- Function: the hardwearing socket in a table's index ring, into which a pin rises to drive or lock the table.
- Ring: steel, 30 mm thick, with a 50 mm reamed seat for each bush at 480 mm from the table's axis.
- Pin: 34.95 mm, hard and ground. Its last 8 mm taper by 4 mm on the diameter. It enters 23 mm from below.
- The pin must fix the table's angle closely.
- As the table warms, the seat moves outward by up to 1.4 mm while the pin stays where it is.
- Force: 7.4 kN along the table's circumference.
- Use: 15 entries a minute by each of two pins, spread over the table's twelve sockets, with grit about.
- 120 a year, twelve to a table.

The hole has to be tight one way and loose the other, so it is a slot: about 35.03 mm wide once pressed in, and 1.5 mm longer each way along the radius. That covers the 1.4 mm of growth, while the angle keeps about 0.08 mm of play as drawn.

I turn the bush from 16MnCr5, mill the slot, case-harden it to 60 HRC and grind it. The hard skin resists grit; the core stays tough enough for a press fit. The outside is 50.06 mm for the 50 mm seat, and the slot is drawn 0.06 mm wider than 35 mm because pressing closes it. That is too much: the ring stretches as well, and a wall this thick closes at its bore by only about half the interference, 0.03 mm. Before the bush is made, the slot's width must come down from 35.06 to 35.03 mm, which brings the play to 0.05 mm. At the slot's ends 6 mm of wall remain.

Both mouths have a lead, 2 mm at the slot's sides and 0.5 mm at its ends. About 13 mm of the pin's full diameter bears on the slot's flat side, along a line. The contact pressure there is √(7,400 / 13 × 115,000 / (π × 17.5)) = 1,090 MPa, which is why both faces are hard. The two ends are alike, so the bush can go in either way up.

The model, in CadQuery:

```python
"""Index bush. It is pressed in with its slot along the table's radius: the pins hold the table's angle, and let it grow as it warms."""

import cadquery as cq

PRESS = 0.04
RING_T = 30
BUSH_D = 50
TABLE_GROWTH = 1.5  # what the slot allows each way along the radius
PIN_D = 35

BUSH_PRESS = 1.5 * PRESS
stock = 0
edge = 0.8

inner, outer, lead = (PIN_D + BUSH_PRESS) / 2 - stock, (BUSH_D + BUSH_PRESS) / 2, TABLE_GROWTH + 0.5 + stock

# Half the section of a round piece, as (radius, z), with lead-in chamfers.
# The bore is left 1 mm small in radius, for the slot to clear.
section = [
    (inner + lead, 0),
    (outer - edge, 0),
    (outer, edge),
    (outer, RING_T - edge),
    (outer - edge, RING_T),
    (inner + lead, RING_T),
    (inner - 1, RING_T - lead - 1),
    (inner - 1, lead + 1),
]
slot = cq.Workplane("XY").slot2D(2 * TABLE_GROWTH + 2 * inner, 2 * inner).extrude(RING_T)
sleeve = (
    cq.Workplane("XZ")
    .polyline(section)
    .close()
    .revolve(360, (0, 0, 0), (0, 1, 0))
    .cut(slot)
)

result = sleeve
```
